The wire of a servo motor's coils must not touch the sharp end of the steel core as it turns from slot to slot. We need a part for each end of the core, 800 a year.

The core has a 70 mm bore and twelve teeth 9 mm wide. Its slots run from radius 38 to 52.5 mm, with 3 mm mouths. Each slot holds a 0.3 mm paper liner and a thin wedge that closes its mouth; both stand 3 mm out of each end of the core and must pass through your part. A loose key lies in a notch in the core's rim, whose floor is at radius 57 mm; your part must keep it from sliding out. The housing around your part has a 118 mm bore at the front, and the rotor is 68.4 mm across. Two 1.0 mm wires are wound in hand under tension, then impregnated and baked. The winding is class F, 155 °C.

Hot windings and tight wire call for a stiff plastic that keeps its shape at 155 °C, so I choose PPS with 40% glass. Twelve teeth with rounded backs would be slow to mill, while a mould makes them in one shot.

The part is a 3 mm ring with the core's own slots, so slot liners run straight through it. On each tooth a crown rises another 1.5 mm with round sides, and the wire bends over that instead of over a corner.

The inner radius is 35.5 mm, 0.5 mm behind the core's bore and well clear of the rotor. The outer radius is 58.5 mm. That leaves 0.5 mm to the housing and covers 1.5 mm of the key's notch, which shuts the key in.

The face against the core is flat. The whole shape therefore lies in one mould half and pulls straight out, without slides. Upright slot walls, rims and crown ends would drag in the mould, so all of them have 0.5° of draft, with the plastic narrowing from the flat face to the tops of the crowns; over 3 mm that takes 0.03 mm off each side. The slots only widen by it, so liners and wedges still pass. One shape serves both ends.

The model, in CadQuery:

```python
"""End insulator. It covers an end of the stack, and a round crown on each tooth carries the end turns."""

from math import radians
import cadquery as cq

YOKE_R, TOOTH_TIP_R, TOOTH_W, SLOT_MOUTH, SLOTS = 52.5, 38, 9, 3, 12
INSULATOR_R, INSULATOR_T, INSULATOR_CROWN = (35.5, 58.5), 3, 1.5  # the end insulators shut the key in; liners and wedges run on through them
DRAFT = radians(0.5)  # for the mould; so small an angle is its own tangent
TAPER = DRAFT * INSULATOR_T  # off each side at the top of the ring


def drafted(workplane, start, end, taper=TAPER):
    """A section from start to end on the flat face, narrower by taper on each side at the top; a gap widens, so its taper is negative."""
    return workplane.polyline(
        [(start, 0), (end, 0), (end - taper, INSULATOR_T), (start + taper, INSULATOR_T)]
    ).close()


# it runs 1 mm into both rims
tooth = drafted(
    cq.Workplane("YZ").workplane(offset=TOOTH_TIP_R - 1), -TOOTH_W / 2, TOOTH_W / 2
).extrude(YOKE_R - TOOTH_TIP_R + 2)
mouth = drafted(
    cq.Workplane("YZ").workplane(offset=INSULATOR_R[0] - 1), -SLOT_MOUTH / 2, SLOT_MOUTH / 2, -TAPER
).extrude(TOOTH_TIP_R - INSULATOR_R[0] + 2)

crown_ends = (  # its flat ends have draft too
    cq.Workplane("XZ")
    .polyline([
        (TOOTH_TIP_R - TAPER, 0),
        (YOKE_R + TAPER, 0),
        (YOKE_R - TAPER, 2 * INSULATOR_T),
        (TOOTH_TIP_R + TAPER, 2 * INSULATOR_T),
    ])
    .close()
    .extrude(TOOTH_W, both=True)
)
crown = (
    cq.Workplane("YZ")
    .workplane(offset=TOOTH_TIP_R - 1)
    .center(0, INSULATOR_T)
    .slot2D(TOOTH_W - 2 * TAPER, 2 * INSULATOR_CROWN)
    .extrude(YOKE_R - TOOTH_TIP_R + 2)
    .intersect(crown_ends)
)

crowned_tooth = tooth.union(crown).solids().val()
teeth = (
    cq.Workplane("XY")
    .polarArray(0, 180 / SLOTS, 360, SLOTS)
    .eachpoint(lambda loc: crowned_tooth.moved(loc))
)
mouths = (
    cq.Workplane("XY")
    .polarArray(0, 0, 360, SLOTS)
    .eachpoint(lambda loc: mouth.val().moved(loc))
)

inner_rim = drafted(cq.Workplane("XZ"), INSULATOR_R[0], TOOTH_TIP_R).revolve(360, (0, 0), (0, 1))
outer_rim = drafted(cq.Workplane("XZ"), YOKE_R, INSULATOR_R[1]).revolve(360, (0, 0), (0, 1))

result = inner_rim.union(outer_rim).union(teeth).cut(mouths)
```
